Job: the outer wall of a battery bay on an underwater vehicle. The plate stands upright, joins a front and a rear guard, and holds one clamp of a battery tube.

Datum is the plate's centre, lengths along the vehicle, heights up.
- Guards: 15 mm plates that butt on the outer face at ±155 along. Each takes M5 screws at heights ±17, and has a 4 mm dowel standing 8 mm out at height 0.
- Clamp: its pad, 32 long and 68 high, lies on the inner face at the centre. It has M4 threads at ±10 along and ±27 high.

The tube weighs about 3 kg with its pack. The harder case is a knock against a quay: 270 N at the centre, square to the plate. Fresh and salt water. Four a year.

The plate is routed from 15 mm PA6, which is light in water, needs no coating and forgives knocks.

It is 332 mm long, which leaves 11 mm beyond the guard screws' centres. At the ends 60 mm of height is enough for screws at ±17. In the middle it isn't: a 60 mm strip would leave no plastic outside the clamp's holes. So the plate rises to 76 mm there, which leaves 8 mm and backs the whole 68 mm pad.

The knock gives 270 × 310 / 4 = 20.9 N m. Across the middle, less two 6 mm holes, that is about 9 MPa.

The dowels locate the guards and the screws only clamp, so the screw holes are free at 5.5 mm and the dowel holes close at 4.1 mm. All outside edges are rounded to 4 mm.

The clamp's holes are 6 mm, to suit a wet plate. Soaked PA6 grows by about 2.5 % and the clamp, printed in PETG, hardly at all, so each hole, 28.8 mm from the centre, moves 0.72 mm. An M4 screw in 4.5 mm has 0.25 mm of play: 0.47 mm too little, which would bind the screws and strain the clamp. In 6 mm it has 1 mm, so the screws are centred when dry, to within the 0.28 mm left over. An M4 washer under each head spans the hole, and an M4 x 20 screw still has 4.2 mm of thread in the clamp.

The model, in FreeCAD:

```python
"""Side plate, lying flat: x runs along the vehicle, y is the height and +z faces outward."""

import math
import FreeCAD as App
import Part
from FreeCAD import Vector

SIDES = (-1, 1)
CLEAR = {2: 2.4, 2.5: 2.9, 3: 3.4, 4: 4.5, 5: 5.5, 10: 10.2}  # clearance drills
PLATE, EDGE_R = 15, 4
FRAME_SCREW = 5
DOWEL_FREE = 4.1
GUARD_Y = 155
WAIST_HALF = 30
WAIST_SCREW_W = 17
SIDE_QUARTER = [(GUARD_Y + 11, WAIST_HALF, 8), (70, WAIST_HALF, 40), (30, 38, 40)]
CLAMP_SCREW_Y = 10
CLAMP_SCREW_W = 27
CLAMP_HOLE = 6  # for M4 screws with washers: the wet plate swells by 2.5 %, the clamp hardly at all


def across_y(half):
    return half + [(x, -y, r) for x, y, r in reversed(half)]


def outline(corners):
    """A face from corners (x, y, radius)."""
    points = [Vector(x, y, 0) for x, y, _ in corners]
    arcs = []
    for i, (x, y, radius) in enumerate(corners):
        corner = points[i]
        back = (points[i - 1] - corner).normalize()
        ahead = (points[(i + 1) % len(points)] - corner).normalize()
        half_angle = back.getAngle(ahead) / 2
        reach = radius / math.tan(half_angle)
        middle = (back + ahead).normalize() * (radius / math.sin(half_angle) - radius)
        arcs.append((corner + back * reach, corner + middle, corner + ahead * reach))
    edges = []
    for i, (start, middle, end) in enumerate(arcs):
        edges.append(Part.Arc(start, middle, end).toShape())
        edges.append(Part.LineSegment(end, arcs[(i + 1) % len(arcs)][0]).toShape())
    return Part.Face(Part.Wire(edges))


def free_edges(edges):
    """A plate's top and bottom edges."""
    return [e for e in edges if abs(e.Vertexes[0].Z - e.Vertexes[-1].Z) < 1e-6]


CLAMP_SCREWS = [(a * CLAMP_SCREW_Y, b * CLAMP_SCREW_W) for a in SIDES for b in SIDES]
SIDE_OUTLINE = across_y(SIDE_QUARTER + [(-x, y, r) for x, y, r in reversed(SIDE_QUARTER)])
SIDE_HOLES = {CLEAR[FRAME_SCREW]: [(a * GUARD_Y, b * WAIST_SCREW_W) for a in SIDES for b in SIDES], CLAMP_HOLE: CLAMP_SCREWS}  # by diameter
SIDE_DOWELS = [(s * GUARD_Y, 0) for s in SIDES]

plate = outline(SIDE_OUTLINE).extrude(Vector(0, 0, PLATE))
plate.translate(Vector(0, 0, -PLATE / 2))
plate = plate.makeFillet(EDGE_R, free_edges(plate.Edges))

holes = []
for d, places in SIDE_HOLES.items():
    for x, y in places:
        holes.append(Part.makeCylinder(d / 2, 2 * PLATE, Vector(x, y, -PLATE)))
for x, y in SIDE_DOWELS:
    holes.append(Part.makeCylinder(DOWEL_FREE / 2, 2 * PLATE, Vector(x, y, -PLATE)))

result = plate.cut(holes)
Part.show(result)
```
